- Holds a shock absorber inside a piston and takes the final stop once the absorber has done its work.
- Datum: the piston's end face. Inside are an M16 x 1 thread 9 mm deep, a 15 mm bore to 10.5 mm, then a shoulder round a 12.3 mm hole.
- Absorber: M12 x 1, with a plain nose 10.6 mm across and 2 mm long. Its 3 mm rod reaches 12 mm beyond the nose and has 10 mm of stroke, which must not be used up.
- The fixed stop is a flat face 7.3 mm across on the same axis.
- Load: 608 N, every cycle.
- It must come out from the open end for a new absorber, and stand no prouder than the piston.
- 1,000 a year.

The front lip does the main work. It is 3 mm thick and the absorber's nose rests behind it, so the rod stands 12 - 3 = 9 mm proud. The lip meets the stop with 1 mm of absorber stroke unused.

A 3.5 mm hole passes the rod. The stop then bears on a ring of 32 mm²: 608 / 32 = 19 MPa, light for 42CrMo4.

The bush is 10.5 mm long and seats on the piston's shoulder, flush with its end. The outer 7.5 mm is threaded M16 x 1. Behind it a 14.7 mm spigot enters the plain bore. The absorber screws in from the rear, so the two are joined on the bench.

Four 2.5 mm holes on an 11 mm circle take a pin spanner. They lie outside the stop's face and go 2.2 mm deep, not through the lip. Both threads are cut on the lathe in one holding, which keeps the rod central.

The part in build123d (millimetres):

```python
"""Stop bush. The stop face lies at z = 0. The shock absorber screws in from behind, up to the lip."""

from collections import namedtuple
from build123d import *

Thread = namedtuple("Thread", "d pitch length drilled")  # length of the thread, depth of its tap drill
DAMPER_THREAD = Thread(12, 1, 6, 7.5)
BUSH_THREAD, BUSH_LENGTH, BUSH_THREADED, BUSH_SPIGOT, BUSH_BORE = Thread(16, 1, 9, 10.5), 10.5, 7.5, 14.7, 3.5
SPANNER_CIRCLE, SPANNER_HOLE, SPANNER_DEPTH, SPANNER_HOLES = 11, 2.5, 2.2, 4  # for a pin spanner, clear of the rod and the stop face
DOWN = (0, 0, -1)
BELOW = (Align.CENTER, Align.CENTER, Align.MAX)


def facing(way, point):
    """A place whose z axis points along way."""
    return Plane(point, z_dir=way).location


def sink(d, depth, lead=0):
    """A flat-bottomed hole at each current location, with a 45 degree lead-in."""
    Cylinder(d / 2, depth, align=BELOW, mode=Mode.SUBTRACT)
    if lead:
        Cone(d / 2, d / 2 + lead, lead, align=BELOW, mode=Mode.SUBTRACT)


def core(thread):
    """The stock tap drill for a thread."""
    return round((thread.d - thread.pitch) * 20) / 20


def half_section(*points):
    """A turned outline of (diameter, z) corners."""
    with BuildSketch(Plane.XZ) as section:
        Polygon(*[(d / 2, z) for d, z in points], align=None)
    return section.sketch


d = BUSH_THREAD.d
with BuildPart() as bush:
    revolve(half_section((BUSH_BORE, 0), (BUSH_SPIGOT, 0), (d, (BUSH_SPIGOT - d) / 2), (d, -BUSH_THREADED), (BUSH_SPIGOT, -BUSH_THREADED - 0.5),
                         (BUSH_SPIGOT, -BUSH_LENGTH), (BUSH_BORE, -BUSH_LENGTH)))
    with Locations(facing(DOWN, (0, 0, -BUSH_LENGTH))):
        sink(DAMPER_THREAD.d, DAMPER_THREAD.length)
        sink(core(DAMPER_THREAD), DAMPER_THREAD.drilled)
    with PolarLocations(SPANNER_CIRCLE / 2, SPANNER_HOLES):
        sink(SPANNER_HOLE, SPANNER_DEPTH)

result = bush.part
```
